The upper link of a painting robot pivots at its lower end on a shaft, and needs a hub there.

With the middle of the shaft's axis as datum: the shaft is 25 mm in diameter, and has a seat 1 mm deep at mid-length for an M8 x 12 set screw that makes it turn with the link. Shims of 25 x 35 mm bear on the hub at ±34 mm. Fixed cheeks stand at ±36 mm. The link is a steel hollow section, 60 mm wide along the shaft and 40 mm deep, with 2.5 mm walls; its end can be notched to suit, and is joined to the hub for good.

Two cylinders together load the pivot with up to 10.3 kN, and the swing drive can add a sideways moment of 470 N m. Quantity: six a year.

The link is a steel section that must be joined permanently, so the hub is S355, which welds readily to it. It is a plain round turned from bar.

The shims fix its length at 68 mm, which leaves 2 mm to each cheek. It is longer than the link is wide, so there is 4 mm at each end for a weld across the section. Over that length the cylinders' 10.3 kN presses on the shaft with 10,300 / (25 x 68) = 6.1 MPa, and the long bore also resists the sideways moment.

The outside is 52 mm. That is larger than the link's 40 mm depth, so both of its wide walls land on the round. It also leaves a 13.5 mm wall, which gives the M8 set screw over eight turns of thread. A 12 mm screw seated in the shaft ends 2.5 mm below the surface.

CAD program (build123d, mm):

```python
"""Lower hub."""

import math
from dataclasses import dataclass
from build123d import *

X = Vector(1, 0, 0)
UPRIGHT = (Align.CENTER, Align.CENTER, Align.MIN)
PITCH = {3: 0.5, 4: 0.7, 5: 0.8, 6: 1, 8: 1.25, 10: 1.5, 12: 1.75}  # ISO metric coarse
LEAD_IN = 0.5
CHEEK_IN, CHEEK_T = 36, 22
LOWER_HUB = 52


@dataclass(frozen=True)
class Pivot:
    """A shaft in two sealed ball bearings, with a head at one end and a nut at the other."""
    number: int
    d: float
    outside: float
    width: float
    ring: float
    nut: int
    pitch: float
    face: float  # from the middle to the face that carries the cap
    grip: float  # from head to nut
    flats: float  # of the head
    set_screw: tuple  # it keys the shaft to its link: thread, length
    set_at: float  # from the head

    @property
    def seat(self):
        return self.width + CAP_SPIGOT

    @property
    def cap_screws(self):
        s = (self.outside + 12) / 2 * math.sqrt(0.5)
        return [(a * s, b * s) for a in (-1, 1) for b in (-1, 1)]


CAP_SPIGOT = 3
SHOULDER = Pivot(6205, 25, 52, 15, 33.6, 20, 1.5, CHEEK_IN + CHEEK_T, 2 * (CHEEK_IN + CHEEK_T - CAP_SPIGOT), 27, (8, 12), CHEEK_IN + CHEEK_T - CAP_SPIGOT)
HUB_GAP = 2


def hole(places, into, d, depth, lead=0.0, mode=Mode.SUBTRACT):
    """Flat-bottomed holes from points of a face; lead chamfers their mouths."""
    with Locations(*[Plane(p, z_dir=into) for p in places]):
        Cylinder(d / 2, depth, align=UPRIGHT, mode=mode)
        if lead:
            Cone(d / 2 + lead, d / 2, lead, align=UPRIGHT, mode=mode)


def tap_drill(d, pitch):
    return round(d - pitch, 1)


def tapped(places, into, thread, depth, blind=True):
    """Tapped holes; a blind one is drilled two pitches deeper."""
    d, pitch = thread if isinstance(thread, tuple) else (thread, PITCH[thread])
    hole(places, into, d, depth)
    if blind:
        hole(places, into, tap_drill(d, pitch), depth + 2 * pitch)


def outline(plane, corners):
    """A sketch through corners (u, v) or (u, v, radius)."""
    with BuildSketch(plane) as sketch:
        turn = sum(a[0] * b[1] - a[1] * b[0] for a, b in zip(corners, [*corners[1:], corners[0]]))
        Polygon(*[c[:2] for c in (corners if turn > 0 else corners[::-1])], align=None)
        for u, v, radius in (c for c in corners if len(c) == 3 and c[2]):
            fillet(sketch.vertices().sort_by_distance((u, v, 0))[0], radius)
    return sketch.sketch


def half_section(start, outside, inside=(), edge=LEAD_IN):
    """The half section of a turned piece. outside, inside: steps (diameter, z at which it ends) from start; 0 is solid.
    Shoulders and the mouths of bores are chamfered by edge; grooves stay sharp."""
    def run(steps, sign):
        points, z = [], start
        for k, (d, end) in enumerate(steps):
            for at, other, toward in ((z, k - 1, 1), (end, k + 1, -1)):
                last = not 0 <= other < len(steps)
                beyond = other - toward
                groove = not last and 0 <= beyond < len(steps) and steps[beyond][0] > steps[other][0]
                drop = 1e3 if last else d - steps[other][0]
                broken = edge and d and (last or sign > 0 and drop > 4 * edge and not groove)
                pair = [(d / 2 - sign * edge, at), (d / 2, at + toward * edge)][::toward] if broken else [(d / 2, at)]
                points += pair
            z = end
        return points

    return outline(Plane.XZ, run(outside, 1) + run(inside or [(0, outside[-1][1])], -1)[::-1])


outside = LOWER_HUB
pivot = SHOULDER
half = CHEEK_IN - HUB_GAP

with BuildPart() as boss_:
    revolve(half_section(-half, [(outside, half)], [(pivot.d, half)]), Axis.Z)
    tapped([(outside / 2, 0, 0)], -X, pivot.set_screw[0], outside / 2, blind=False)

result = boss_.part
```
